A robot arm stands at one end of a vehicle's load deck, and this plate ties it to the frame. Datum: the arm's axis; x points toward the deck.

The frame's rails end 15 mm below deck level, and the plate's top must be flush with the deck. M8 screws come up through the rails' 2 mm walls at x = -62 and x = 111, each at y = -85, 0 and 85. The deck begins at x = 127. The vehicle ends at x = -159 and y = ±268, with its corners cut off by 54 mm.

The arm's foot has four 11 mm holes at radius 98 mm, at 45 degrees to x, and two 8 mm dowels on the same radius at 35 and 215 degrees. Its cables rise on the axis through a sleeve for a 60 mm hole. An antenna with an M16 stud stands at (66, 128).

The arm weighs on it with 520 N. It tilts with up to 280 N m at rest, and with up to 433 N m when its shoulder drive starts or stops it. Coolant may drip. 300 a year.

The height is given, so the choice is the metal. In 15 mm S235 the threads can be cut straight into the plate, and it is three times as stiff as aluminium under an arm that must not nod. It weighs about 17 kg, which I accept for that.

At worst the arm tilts along a diagonal, where two foot bolts stand 196 mm apart, so one bolt pulls with 433 / 0.196 = 2.2 kN. That is little for M10 in steel.

The six M8 threads from below are blind, 10 mm deep, and the drill point stops about 1 mm under the top. Coolant finds no way in there, and the surface stays clean.

Outline and large holes are laser cut. The foot's threads and the dowel holes are made in one jig, because together they set the arm's place. The dowel holes are 7.98 mm, so the pins press in. Edges are chamfered before coating.

The model, in CadQuery:

```python
"""Arm plate. The origin is the middle of the vehicle, with the arm's axis at x = -366; z = 0 is the plate's underside."""

from math import radians, tan
import cadquery as cq

TAP_DRILL = {3: 2.5, 4: 3.3, 5: 4.2, 6: 5, 8: 6.8, 10: 8.5}
ARM_X = -366
FOOT_BOLT_R = 98
FOOT_BOLT_ANGLES = (45, 135, 225, 315)
DOWEL_SEAT = 7.98
DOWEL_ANGLES = (35, 215)
HALF_L, HALF_W, FACET = 525, 268, 54
DECK_Z, DECK_UNDER, DECK_SPLIT = 620, 605, -240
SHEET_T = 2  # of the vehicle's bent panels; their outside radius, twice this, also rounds the plate's corners
SEAM_X = 443
ANTENNA_AT = (-300, 128)
ANTENNA_STUD = (16, 1, 22)  # thread, pitch and length
TUBE = 30
POST_X = (TUBE / 2 - SEAM_X, DECK_SPLIT - TUBE / 2)
ARM_PLATE_BOLTS, ARM_PLATE_THREAD = [(x, y) for x in POST_X for y in (-85, 0, 85)], 10  # blind, from below
RISER_D = 60
ARM_PLATE_T = DECK_Z - DECK_UNDER


def end_line(x):
    """Round the front end, from x on the right side to x on the left."""
    l, w, c = HALF_L, HALF_W, FACET
    return [(x, -w), (l - c, -w), (l, c - w), (l, w - c), (l - c, w), (x, w)]


def tapped_hole():
    """A blind M8 hole, upwards from the origin, with the drill's point at its end."""
    r, drill_r, depth = 8 / 2, TAP_DRILL[8] / 2, ARM_PLATE_THREAD + 2
    return (
        cq.Workplane("XZ")
        .polyline([
            (0, 0),
            (r, 0),
            (r, ARM_PLATE_THREAD),
            (drill_r, ARM_PLATE_THREAD),
            (drill_r, depth),
            (0, depth + drill_r / tan(radians(59))),
        ])
        .close()
        .revolve(360, (0, 0), (0, 1))
    )


def make_arm_plate():
    plate = (
        cq.Workplane("XY")
        .polyline([(-x, -y) for x, y in end_line(1 - DECK_SPLIT)])
        .close()
        .extrude(ARM_PLATE_T)
        .edges("|Z and (not >X)")
        .fillet(2 * SHEET_T)
    )
    plate = (
        plate.faces(">Z")
        .workplane(origin=(0, 0, 0))
        .pushPoints([(ARM_X, 0)])
        .hole(RISER_D)
        .pushPoints([ANTENNA_AT])
        .hole(ANTENNA_STUD[0] + 0.5)
        .center(ARM_X, 0)
        .polarArray(FOOT_BOLT_R, FOOT_BOLT_ANGLES[0], 360, len(FOOT_BOLT_ANGLES))
        .hole(10)
        .polarArray(FOOT_BOLT_R, DOWEL_ANGLES[0], 360, len(DOWEL_ANGLES))
        .hole(DOWEL_SEAT)
    )
    bolt_hole = tapped_hole()
    for x, y in ARM_PLATE_BOLTS:
        plate = plate.cut(bolt_hole.translate((x, y, 0)))
    return plate


result = make_arm_plate()
```
